At the tip of a robot's wrist, the flexible cup of a reducer turns the tool flange with up to 21 N m, and a piece between them must pass this on, centre the cup and grip the flange bearing's inner ring. From the cup's end face, whose boss is 23 mm across with an 11 mm bore and six M4 clearance holes on a 17 mm circle, the inner ring begins at 3 mm; it has a 25 mm bore, a side face out to 30.2 mm and a width of 8 mm that may be 0.1 mm short. The tool flange enters the ring from the far side, ends 6 mm from the cup's face and has matching M4 threads; everything turns in a greased 37.4 mm bore, and 2,000 are needed yearly.

I let one set of six screws do everything: they pass through cup and clamp piece into the tool flange. At 6 kN each and a friction of 0.12, they hold 6 × 6,000 × 0.12 × 0.0085 = 37 N m at the cup's boss, above the 21 N m peak.

The piece is a turned C45 disc, 30 mm across, with a spigot on each side. One, 10.98 mm across and 2.8 mm long, centres the cup; the other fits the bearing's bore. The two are therefore true to each other without dowels.

The spigot in the bearing ends 0.3 mm short of the tool flange. The screws then always squeeze the ring and never bottom out, even on a ring 0.1 mm narrow. Outside the cup's boss the face slopes back by 0.6 mm, so it stays off the cup's thin floor, which has to flex. The middle stays solid, as nothing passes through it. An oiled surface is enough inside the greased wrist.

CAD program (CadQuery, mm):

```python
"""Clamp ring. The cup's end face is at z = 57, and z runs toward the tool flange."""

import cadquery as cq

NIP = 0.3  # left under a piece that clamps a bearing ring, which may be 0.1 narrow
CLEAR = {2.5: 2.9, 3: 3.4, 4: 4.5, 5: 5.5, 6: 6.6}
CUP_DEPTH = 18.5
CUP_BOSS = 23
CUP_BORE = 11
CUP_SCREWS, CUP_THREAD = (17, 6, 30), 4
FLANGE_BEARING = (25, 41, 8)
J6_SEAT = 38.5
J6_OUTPUT = J6_SEAT + CUP_DEPTH
J6_BEARING_X = J6_OUTPUT + 3

SLIP = 0.01  # off the radius of the cup's spigot, and half of it off the bearing's, so that both slide in
FLANGE_SPIGOT = J6_BEARING_X + 3  # clamp ring and tool flange both centre in the bearing's bore
CLAMP_RING = [
    (0, J6_OUTPUT - 2.8),
    (CUP_BORE / 2 - SLIP, J6_OUTPUT - 2.8),
    (CUP_BORE / 2 - SLIP, J6_OUTPUT),
    (CUP_BOSS / 2, J6_OUTPUT),
    (15, J6_OUTPUT + 0.6),
    (15, J6_BEARING_X),
    (FLANGE_BEARING[0] / 2 - SLIP / 2, J6_BEARING_X),
    (FLANGE_BEARING[0] / 2 - SLIP / 2, FLANGE_SPIGOT - NIP),
    (0, FLANGE_SPIGOT - NIP),
]

piece = (
    cq.Workplane("XZ")
    .polyline(CLAMP_RING)
    .close()
    .revolve(360, (0, 0, 0), (0, 1, 0))
    .faces("<Z")
    .edges()
    .chamfer(0.4)
    .faces(">Z")
    .edges()
    .chamfer(0.3)
)

diameter, count, start = CUP_SCREWS
screws = (
    cq.Workplane("XY", origin=(0, 0, J6_OUTPUT))
    .polarArray(diameter / 2, start, 360, count)
    .circle(CLEAR[CUP_THREAD] / 2)
    .extrude(FLANGE_SPIGOT - J6_OUTPUT)
)

result = piece.cut(screws)
```
